Background: a steel connector plate closes a sloping window in a robot's cast base. Something must seal the joint.

- Plate: 316 mm wide; from the window's datum, 70 mm down and 68 up; corners 6 mm.
- Window: 276 mm wide, 52 down and 50 up; corners 8 mm.
- Six round pads, 11 mm across, rise 3.5 mm from the casting at 0 and ±148 mm sideways, 61 down and 59 up. The plate is screwed hard onto them.
- The casting's face between the pads is left as cast, so it is uneven.
- Keeps out spray dust and splashes, IP54. No oil, no pressure.
- The plate comes off now and then for service.
- Needed: 1,000 a year.

An uneven casting and a gap fixed at 3.5 mm call for something soft and thick. A foam sheet of 5 mm is squeezed by 1.5 mm, or 30%, and so follows the rough face without bowing the plate. It must be closed-cell foam, such as EPDM: squeezed so little, an open-cell one would let water soak through. Thin solid rubber would bridge the hollows and leak.

The outline is the plate's and the opening is the window's. That gives a frame 18 mm wide above and below and 20 mm at the sides.

Six holes of 12 mm drop over the 11 mm pads, which hold the frame in place while the plate goes on. The two middle ones leave 3 mm of foam on either side, and the four at the corners 3 mm toward the plate's edge and over 10 mm toward the window. The 3 mm strips are the narrowest places in the seal, right beside the screws where the pressure is surest. A steel-rule die cuts outline, window and holes in one stroke.

The model, in CadQuery:

```python
"""Panel gasket."""

import cadquery as cq


def oblong(x0, x1, y0, y1, r):
    """A foam-thick block with rounded corners."""
    return (
        cq.Workplane("XY", origin=((x0 + x1) / 2, (y0 + y1) / 2, 0))
        .rect(x1 - x0, y1 - y0)
        .extrude(FOAM_T)
        .edges("|Z")
        .fillet(r)
    )


FOAM_T = 5
PANEL_WINDOW, PANEL_SCREWS = oblong(-138, 138, -52, 50, 8), [(u, v) for u in (-148, 0, 148) for v in (-61, 59)]
PIP_D = 11
CONNECTOR_PLATE = oblong(-158, 158, -70, 68, 6)

holes = cq.Workplane("XY").pushPoints(PANEL_SCREWS).circle((PIP_D + 1) / 2).extrude(FOAM_T)

result = CONNECTOR_PLATE.cut(PANEL_WINDOW).cut(holes)
```
